- Last body of a robot arm, between wrist and tool flange; it houses a 63 round board. Datum: the wrist's face; the camera's side is 0°.
- Wrist: spigot 77.94 x 9, eight radial M3 threads at 4.5, the first at 22.5°, sealed by a 78 x 1 O-ring; a rubber band, 9 wide, covers the screws and lies flush with the outside of 86.
- Tool flange at 51: 65.94 pilot, four M3 screws on a 73 circle at 45°, 3 mm dowels at 90° and 270°.
- Camera neck: 24 wide, from 17 up, seat 41 from the axis, M4 screws at 24 and 42, cable between them.
- Two M8 x 1 sockets at 20, at 150° and 210°.
- A light ring, 86 x 80.2 x 5, surrounds the tool end but for a gap of 27 at the camera's neck, lit by the board.
- Load: 12 kg, and up to 64 N m about the axis when the joint's brake slips. IP54.
- 300 a year.

Most faces are round and concentric, so the body is turned from 6061-T6 tube, then milled, drilled and tapped.

The wrist end is a 78 socket with eight countersunk holes, a chamfer for the O-ring and a groove for a cover band. Beyond it the bore narrows to 66. The 10 mm wall that remains holds the M8 sockets without bosses. The end threads stand in the 7 mm that the light ring's rebate leaves, with 2 mm on either side of them. Under the sockets' 10 mm collars the bare round wall would fall away by 0.3 mm and leave no flat to seal on. For IP54 each of the two holes therefore has a 12 mm spot face, 0.5 deep, which leaves 9.5 mm of wall for the thread.

The two dowels carry the torque: 64 / 0.073 = 880 N each, about 125 MPa in shear. The M3 screws clamp the tool flange and bear the weight.

A flat at 41 seats the camera's neck, with two M4 threads and an 8 mm cable hole. A rebate of 80 at the tool end is 5.6 high, so the 5 mm ring never lifts the flange off its seat. Eight slanted 3 mm holes lead light from the board to it.

CAD program (build123d, mm):

```python
"""End module. Size and Bundle are tables for the arm's joints and their cables; this part takes only d, band, socket, screw and screws from them."""

import math
from dataclasses import dataclass
from build123d import *

PITCH = {2: 0.4, 3: 0.5, 4: 0.7, 5: 0.8, 6: 1, 8: 1.25, 10: 1.5, 12: 1.75}
CLEAR = {2: 2.4, 3: 3.4, 4: 4.5, 5: 5.5, 6: 6.6, 8: 9, 10: 11}
SINK = 2.24  # ISO 10642 head, in thread diameters
LEAD = 0.5
CORD_CHAMFER = 1.4


@dataclass(frozen=True)
class Bundle:
    contacts: int  # and wires, side by side, for each pole of the motor supply
    wire: str
    d: float
    grommet: int


TRUNK = Bundle(4, "AWG18", 6.8, 26)
BRANCH = Bundle(2, "AWG22", 4.4, 16)


@dataclass(frozen=True)
class Size:
    name: int
    ratio: int
    d: float  # across the seams
    hub: float  # mating face to the port's axis
    port: float  # axis to the port's face
    blend: float
    band: float  # width of the seam band and length of the spigot
    socket: float
    screw: int
    screws: int
    seam_screw: int  # lengths
    gear_screw: int
    gear_d: float
    gear_z: float
    gear_l: float
    gear_pcd: float
    spline_d: float
    spline_l: float
    spline_pcd: float
    flex_d: float
    plate: float
    bearing: int
    journal: float
    bearing_d: float
    stator_d: float
    stator_l: float
    stator_bore: float
    shaft_bore: float
    tube_d: float
    brake: float  # the radius from which the brake pack is laid out
    pivot_x: float  # of the brake's lever
    preload_r: float
    waves: int  # of the brake's wave washer
    wave_t: float
    hoop: float  # width of the ratchet's ring
    disc_t: float  # of the disc spring that presses it
    cap_post: int

    r = property(lambda s: s.d / 2 + 1)
    room = property(lambda s: s.r - CAST_WALL)
    post_r = property(lambda s: s.r - 9)
    board_r = property(lambda s: s.room - 1.2)
    notch_x = property(lambda s: s.board_r - s.band - 2)
    clip_x = property(lambda s: s.board_r - 4.8)  # the camera line's clip, on the notch's side
    plug_x = property(lambda s: s.tube_d / 2 + s.band - 2)  # the drive board's two line sockets, either side of the tube
    tail_d = property(lambda s: s.journal - 1)  # under rotor and ratchet
    slip_d = property(lambda s: s.tail_d + 2 * s.hoop)
    tip_d = property(lambda s: s.tail_d - 2)  # the seats of the two encoder rings, on shaft and tube
    neck_d = property(lambda s: s.tube_d - 2)
    line = property(lambda s: TRUNK if s.name == 32 else BRANCH)  # the one in its tube
    port_line = property(lambda s: BRANCH if s.name == 17 else TRUNK)
    motor_y = property(lambda s: s.post_r - s.band / 2)
    brake_x = property(lambda s: 8 - s.brake - SOLENOID_BACK)
    floor_z = property(lambda s: s.gear_z - FLANGE_WEB)
    race_z = property(lambda s: s.gear_z + s.spline_l + 2)
    brim_z = property(lambda s: s.gear_z + s.gear_l)
    seat_z = property(lambda s: s.brim_z + s.plate)
    stator_z = property(lambda s: s.seat_z + 1)
    wall_z = property(lambda s: s.stator_z + s.stator_l + 1)
    deck = property(lambda s: s.wall_z + END_WALL)
    lead_z = property(lambda s: s.wall_z - 6)
    encoder_z = property(lambda s: s.deck + RING_T + LOW_POST)
    neck_z = property(lambda s: s.encoder_z + BOARD_T + SENSOR_ROOM)
    drive_z = property(lambda s: s.encoder_z + BOARD_T + MID_POST)
    coupling_z = property(lambda s: s.drive_z + BOARD_T + min(s.cap_post - 3, 18))  # of the camera line's plug pair
    boss_z = property(lambda s: s.drive_z + BOARD_T + s.cap_post)
    top = property(lambda s: s.boss_z + CAP_WALL + NOTCH_DEPTH)
    rim_z = property(lambda s: s.hub + s.d / 2 + s.blend + 1)  # the slanted rim's highest point


SIZE_17 = Size(17, ratio=100, d=86, hub=49, port=57, blend=3, band=9, socket=78, screw=3, screws=8, seam_screw=8, gear_screw=30,
               gear_d=80, gear_z=6, gear_l=32, gear_pcd=74, spline_d=60, spline_l=10, spline_pcd=54, flex_d=44, plate=4,
               bearing=6805, journal=25, bearing_d=37, stator_d=60, stator_l=18, stator_bore=37, shaft_bore=19, tube_d=18,
               brake=12, pivot_x=15.5, preload_r=27, waves=4, wave_t=0.4, hoop=2.5, disc_t=0.5, cap_post=15)
CAST_WALL = 3.5
BAND_T = 1.2
FLANGE_WEB = 11.5
END_WALL = 6
SENSOR_ROOM = 2
CAP_WALL = 2.3
NOTCH_DEPTH = 6
BOARD_T = 1.6
LOW_POST = 14
MID_POST = 8
RING_T = 2
SOLENOID_BACK = 23
END_L, END_BORE, END_PCD, END_FLAT, LIGHT_W, LIGHT_T, SOCKET_Z, SOCKET_ANGLES = 51, 66, 73, 41, 5, 3, 20, (150, 210)
LIGHT_Z = END_L - LIGHT_W - 0.6  # the tool flange seats on metal whatever the extruded sheet's thickness; clear silicone fills the gap
POD_X = 80
NECK_TOP = 17
POD_SCREW_Z = (24, 42)
X = Vector(1, 0, 0)
Z = Vector(0, 0, 1)


@dataclass
class Bore:
    """A drilled hole. With thread (its length), d is the thread's size."""
    at: Vector
    along: Vector
    d: float
    depth: float
    thread: float = 0
    sink: float = 0
    ream: bool = False
    fine: float = 0

    pitch = property(lambda b: b.fine or PITCH[b.d])
    core = property(lambda b: b.d - b.pitch if b.thread else b.d)


def tapped(at, along, d, grip):
    """A blind thread for a screw that goes in by grip."""
    thread = math.ceil(2 * (grip + 1.5 * PITCH[d])) / 2
    return Bore(at, along, d, thread + math.ceil(4 * PITCH[d]) / 2, thread)


def polar(r, angle, z=0):
    return Vector(r * math.cos(math.radians(angle)), r * math.sin(math.radians(angle)), z)


def circle_of(count, r, z=0):
    """Evenly spaced points that straddle the x axis."""
    return [polar(r, (k + 0.5) * 360 / count, z) for k in range(count)]


def drill(bores):
    tools = []
    for b in bores:
        half = [(0, 0), (b.sink / 2, 0), (b.d / 2, (b.sink - b.d) / 2)] if b.sink else [(0, 0), (b.d / 2, 0)]
        if b.thread and b.thread < b.depth:
            half += [(b.d / 2, b.thread), (b.core / 2, b.thread), (b.core / 2, b.depth), (0, b.depth + 0.3 * b.core)]
        else:
            half += [(b.d / 2, b.depth), (0, b.depth)]
        tools.append(Plane(b.at, z_dir=b.along) * Solid.revolve(Face(Wire.make_polygon([(r, 0, z) for r, z in half])), 360, Axis.Z))
    add(tools, mode=Mode.SUBTRACT)


def turned(half, mode=Mode.ADD, on=Plane.XY):
    """Revolves a half section of (radius, height) or (radius, height, chamfer) about the plane's normal."""
    points = []
    for before, corner, after in zip(half[-1:] + half, half, half[1:] + half[:1]):
        here = Vector(corner[:2])
        points += [here + (Vector(p[:2]) - here).normalized() * corner[2] for p in (before, after)] if len(corner) > 2 else [here]
    with BuildSketch(Plane(on.origin, -on.x_dir, on.y_dir)) as section:
        with BuildLine():
            Polyline(*points, close=True)
        make_face()
    revolve(section.sketch, Axis(on.origin, on.z_dir), mode=mode)


def block(x0, x1, y0, y1, z0, z1, corner=0, mode=Mode.ADD, on=Plane.XY, taper=0):
    with BuildSketch(on.offset(z0)) as plan:
        with Locations(((x0 + x1) / 2, (y0 + y1) / 2)):
            RectangleRounded(abs(x1 - x0), abs(y1 - y0), corner) if corner else Rectangle(abs(x1 - x0), abs(y1 - y0))
    extrude(plan.sketch, z1 - z0, mode=mode, taper=taper)


def socket_holes(s, face):
    """The countersunk screw circle of a seam. face: the mating face, its normal out of the socket."""
    ways = [face.from_local_coords(p) - face.origin for p in circle_of(s.screws, 1)]
    return [Bore(face.origin - face.z_dir * s.band / 2 + w * (s.d / 2 - BAND_T), -w, CLEAR[s.screw], (s.d - s.socket) / 2, sink=SINK * s.screw) for w in ways]


END_FACE = Plane((0, 0, 0), X, -Z)
END_THREADS = [tapped(p, -Z, 3, 6) for p in circle_of(4, END_PCD / 2, END_L)]
END_DOWELS = [Bore(polar(END_PCD / 2, a, END_L), -Z, 2.98, 6, ream=True) for a in (90, 270)]  # they carry the joint's torque to the tool flange
NECK_THREADS = [Bore(Vector(END_FLAT, 0, z), -X, 4, 10, 10) for z in POD_SCREW_Z]
CAMERA_WAY = Bore(Vector(END_FLAT, 0, sum(POD_SCREW_Z) / 2), -X, 8, 10)
SOCKET_SEAT = SIZE_17.d / 2 - 0.5
SOCKET_SPOTS = [Bore(polar(SOCKET_SEAT + 2, a, SOCKET_Z), -polar(1, a), 12, 2) for a in SOCKET_ANGLES]  # flats on which the sockets' collars seal
SOCKET_THREADS = [Bore(polar(SOCKET_SEAT, a, SOCKET_Z), -polar(1, a), 8, 12, 12, fine=1) for a in SOCKET_ANGLES]
LIGHT_AIM = polar(1, 20)  # eight holes slant from the light ring straight at the board's lamps
LIGHT_WAYS = [Bore(polar(SIZE_17.d / 2 - LIGHT_T + 1, a, END_L - 2.6), -polar(LIGHT_AIM.X, a, LIGHT_AIM.Y), 3, 10) for a in (22.5 + 45 * k for k in range(8))]


def end_section():
    s = SIZE_17
    return [(s.socket / 2, 0, CORD_CHAMFER), (s.d / 2 - BAND_T, 0), (s.d / 2 - BAND_T, s.band), (s.d / 2, s.band), (s.d / 2, LIGHT_Z), (s.d / 2 - LIGHT_T, LIGHT_Z),
            (s.d / 2 - LIGHT_T, END_L, 0.3), (END_BORE / 2, END_L, LEAD), (END_BORE / 2, s.band + LEAD), (s.socket / 2, s.band + LEAD)]


with BuildPart() as module:
    turned(end_section())
    block(END_FLAT, POD_X, -20, 20, NECK_TOP - 1, END_L, mode=Mode.SUBTRACT)  # seat of the camera's neck
    drill(SOCKET_SPOTS)
    drill([*socket_holes(SIZE_17, END_FACE), *END_THREADS, *END_DOWELS, *NECK_THREADS, CAMERA_WAY, *SOCKET_THREADS, *LIGHT_WAYS])

result = module.part
```
